The last gear of a toy car's drive must slide onto a 3 mm hexagon shaft and turn it at 91 rpm with up to 102 mN m when the wheels are held. With the gearbox wall as datum, its mate is a ten-tooth pinion of module 0.5, profile shift +0.5, lying from 0.2 to 4.0 mm on a shaft 13.45 mm away; a larger gear on that shaft begins at 4.0 mm, another gear's end face bears on this one at 3.5 mm, and the casing leaves a radius of 11.55 mm. The reduction is 4.4:1, there is no lubrication, and 50,000 are made a year.

A ratio of 4.4:1 from ten teeth gives 44. With a profile shift of -0.5 to suit the pinion, the tip diameter is 22.5 mm, which clears the casing by 0.3 mm. I mould it in acetal, which runs dry against its mate and against the wall.

At stall the teeth carry 102 / 11 = 9.3 N. The negative shift thins the teeth to 0.78 mm at the root, and they are 1.125 mm high. With the whole load at the tip of one tooth, over a 3 mm face, that is 6 x 9.3 x 1.125 / (3 x 0.78²) = 34 MPa at the root. Acetal yields at about 65 MPa, so the teeth bear a stall with a factor of about 1.9.

The hub is 3.5 mm long and stands proud of the toothed rim on both sides, so only the hub rubs on the wall and on the neighbouring gear. The hexagon bore is 3.1 mm at its narrow end, with a lead-in at the other. The gear slides on and drives by the flats.

Recesses on both faces leave a 1.6 mm web, equal to the rim under the teeth. Even thickness helps the gear to shrink round.

CAD program (FreeCAD, mm):

```python
"""Final gear. z runs toward the gearbox wall, which lies at z = GEAR_ROOM; the brief's distances count back from there."""

import FreeCAD as App
import Part
from FreeCAD import Vector
from math import acos, cos, degrees, radians, sin, tan

CORE_DRAFT = 0.6
HEX = 3  # hexagon bar, across flats
HEX_SOCKET = HEX + 0.1  # slides on, and carries the torque on its flats
MODULE, PRESSURE_ANGLE, BACKLASH = 0.5, 20, 0.08
FINAL_TEETH = 44
THIRD_SHIFT = 0.5
GEAR_ROOM = 14.2
FINAL_HUB = 3.5
FINAL_WIDTH = 3
FINAL_START = GEAR_ROOM - FINAL_HUB


def polar(r, angle, z=0):
    return Vector(r * cos(radians(angle)), r * sin(radians(angle)), z)


def disc(d, z, height):
    return Part.makeCylinder(d / 2, height, Vector(0, 0, z))


def hexagon(flats, z=0):
    corner_r = flats / 2 / cos(radians(30))
    return Part.makePolygon([polar(corner_r, 60 * (k % 6), z) for k in range(7)])


def hex_socket(mouth, depth):
    """A socket for the hexagon bar that opens downward at z = mouth, with its lead-in. It is narrowest at that depth."""
    waist, flare = mouth + depth, 2 * tan(radians(CORE_DRAFT))
    socket = Part.makeLoft([hexagon(HEX_SOCKET + depth * flare, mouth), hexagon(HEX_SOCKET, waist)], True)
    return socket.fuse(Part.makeCone(2.1, 1.5, 0.6, Vector(0, 0, mouth)))


def gear_outline(teeth, shift, z=0):
    """Involute teeth, the first on +x."""
    pressure = radians(PRESSURE_ANGLE)
    pitch_r = MODULE * teeth / 2
    base_r, root_r, tip_r = pitch_r * cos(pressure), pitch_r + MODULE * (shift - 1.25), pitch_r + MODULE * (shift + (1 if shift < 0 else 0.85))
    thickness = MODULE * (radians(90) + 2 * shift * tan(pressure)) - BACKLASH

    def half_angle(r):
        roll = acos(min(base_r / r, 1))
        return degrees(thickness / (2 * pitch_r) + tan(pressure) - pressure - tan(roll) + roll)

    start_r = max(base_r, root_r)
    radii = (start_r, (start_r + tip_r) / 2, tip_r)
    edges = []
    for k in range(teeth):
        middle, step = 360 * k / teeth, 360 / teeth
        rising = [polar(r, middle - half_angle(r), z) for r in radii]
        falling = [polar(r, middle + half_angle(r), z) for r in reversed(radii)]
        root_start, root_end = (polar(root_r, middle + side * half_angle(root_r), z) for side in (-1, 1))
        if start_r > root_r:
            edges.append(Part.makeLine(root_start, rising[0]))
        edges.append(Part.Arc(*rising).toShape())
        edges.append(Part.makeLine(rising[-1], falling[0]))
        edges.append(Part.Arc(*falling).toShape())
        if start_r > root_r:
            edges.append(Part.makeLine(falling[-1], root_end))
        edges.append(Part.makeLine(root_end, polar(root_r, middle + step - half_angle(root_r), z)))
    return Part.Face(Part.Wire(edges))


def make_final_gear():
    part = gear_outline(FINAL_TEETH, -THIRD_SHIFT, FINAL_START + 0.2).extrude(Vector(0, 0, FINAL_WIDTH))
    part = part.cut(disc(17, FINAL_START + 0.2, 0.7))
    part = part.cut(disc(17, FINAL_START + 0.2 + FINAL_WIDTH - 0.7, 0.7))
    part = part.fuse(disc(6.6, FINAL_START, FINAL_HUB)).removeSplitter()
    return part.cut(hex_socket(FINAL_START, FINAL_HUB))


result = make_final_gear()
Part.show(result)
```
